The lid keeps rain and dust out of a drone's parachute canister, stays on in flight, and is pushed off by the canopy when the parachute fires. The canister's mouth has a 109.6 mm bore and is 112 mm outside. A lead-in for the O-ring widens the bore by 0.6 mm a side at the edge and runs out 1.6 mm down. On opposite sides it has two notches, 5 mm wide and 14 mm deep, through which 4 mm cords leave at the bottom. The piston in the same bore uses an O-ring, 103 mm inside with a 3.5 mm cord, which is available here too. The canopy fills the bore up to the mouth at 98 mm diameter, apart from a recess in its middle, 20 mm across and 9 mm deep. A 1.5 mm lanyard ties the lid to the lines so that it can't fall separately. Crews must be able to lift it by hand. It stands in sun and showers. Forty a year.

Friction of one O-ring is the whole fastening, so there is no catch that could jam. The plug is 108.4 mm across, 0.6 mm clear a side, and 9 mm deep. Its groove has a 103.7 mm floor, so the ring stands at 110.7 mm and is squeezed 0.55 mm a side in the bore.

The plug is only a rim, open to 100 mm inside, because the canopy comes right up to the mouth. A 1.5 mm top closes it, and its 113.5 mm flange stops the lid on the canister's edge.

Two tongues fill the upper 9 mm of the notches and leave the rest to the cords. Above them, two lips stand 3 mm proud of the flange for the fingers. An eye with a 2.5 mm hole hangs in the canopy's recess for the lanyard.

The tongues hang in front of the O-ring's groove, only 0.8 mm off the plug, and its 3.5 mm cord has to pass between. So the rim below the groove is cut away behind each tongue, 12 mm wide and 0.5 mm deeper than the groove's 103.7 mm floor. That opens the way to 3.65 mm and leaves 1.35 mm of rim. The cord is squeezed only as it enters the groove, to the 3.15 mm that it has behind the tongue once it is seated.

Groove, tongues and eye in one light piece suit sintered PA12, with no tool to pay for.

The model, in FreeCAD:

```python
"""Canister lid. Its flange stops it on the tube and stands out to be lifted by.

Drawn upside down: z = 0 is the canister's edge, and z runs down into the canister.
"""

import FreeCAD as App
import Part
from FreeCAD import Vector

CAN_D = 112
CAN_WALL = 1.2
CAN_BORE = CAN_D - 2 * CAN_WALL
NOTCH_W = 5
CAN_FLANGE_D, CAN_FLANGE_T = 113.5, 1.5
CAN_LID_H = 9
PLUG_BORE = 100
LANYARD_HOLE = 2.5
PLUG_D = CAN_BORE - 1.2
SEAL_GROOVE_D = 103.7
SEAL_GROOVE_W = 4.4
SEAL_Z = 4.5
SEAL_WAY_W, SEAL_WAY_DEPTH = 12, 0.5  # the O-ring's way in behind a tongue; its depth is below the groove's floor


def half_section(points):
    """A face of (radius, z) corners, to revolve about z."""
    corners = [Vector(r, 0, z) for r, z in points]
    return Part.Face(Part.makePolygon(corners + corners[:1]))


def block(xs, ys, zs):
    size = [abs(v[1] - v[0]) for v in (xs, ys, zs)]
    return Part.makeBox(*size, Vector(min(xs), min(ys), min(zs)))


def rounded(box, axis, r):
    """The box with its edges along the axis rounded."""
    edges = [e for e in box.Edges if abs(e.tangentAt(e.FirstParameter).dot(axis)) > 0.99]
    return box.makeFillet(r, edges)


def sealed_wall(height):
    """The outside of a plug, with its O-ring's groove."""
    r, low, high = PLUG_D / 2, SEAL_Z - SEAL_GROOVE_W / 2, SEAL_Z + SEAL_GROOVE_W / 2
    return [(r, low), (SEAL_GROOVE_D / 2, low), (SEAL_GROOVE_D / 2, high), (r, high), (r, height - 0.5), (r - 0.5, height), (PLUG_BORE / 2, height)]


LID_EYE_Z = 3.5

section = half_section([(0, -CAN_FLANGE_T), (CAN_FLANGE_D / 2, -CAN_FLANGE_T), (CAN_FLANGE_D / 2, 0), (PLUG_D / 2, 0), *sealed_wall(CAN_LID_H), (PLUG_BORE / 2, 0), (0, 0)])
lid = section.revolve(Vector(0, 0, 0), Vector(0, 0, 1), 360)

# pull lips, tongues that close the notches above the cords, and the eye of its lanyard
for s in (-1, 1):
    lip_x = s * (CAN_FLANGE_D / 2 - 3)
    lip = rounded(block((lip_x - 6, lip_x + 6), (-8, 8), (-CAN_FLANGE_T, 0)), Vector(0, 0, 1), 3)
    lid = lid.fuse(lip).removeSplitter()
    # the rim is cut away behind the tongue, to let the O-ring into its groove
    lid = lid.cut(block((s * (SEAL_GROOVE_D / 2 - SEAL_WAY_DEPTH), s * (CAN_BORE / 2 + 0.2)), (-SEAL_WAY_W / 2, SEAL_WAY_W / 2), (SEAL_Z + SEAL_GROOVE_W / 2, CAN_LID_H)))
    tongue = block((s * (CAN_BORE / 2 + 0.2), s * CAN_FLANGE_D / 2), (0.3 - NOTCH_W / 2, NOTCH_W / 2 - 0.3), (0, CAN_LID_H))
    lid = lid.fuse(tongue).removeSplitter()

eye = rounded(block((-4, 4), (-2, 2), (-1, 2 * LID_EYE_Z)), Vector(0, 1, 0), 3)
lid = lid.fuse(eye).removeSplitter()
lid = lid.cut(Part.makeCylinder(LANYARD_HOLE / 2, 4, Vector(0, -2, LID_EYE_Z), Vector(0, 1, 0)))

result = lid
Part.show(result)
```
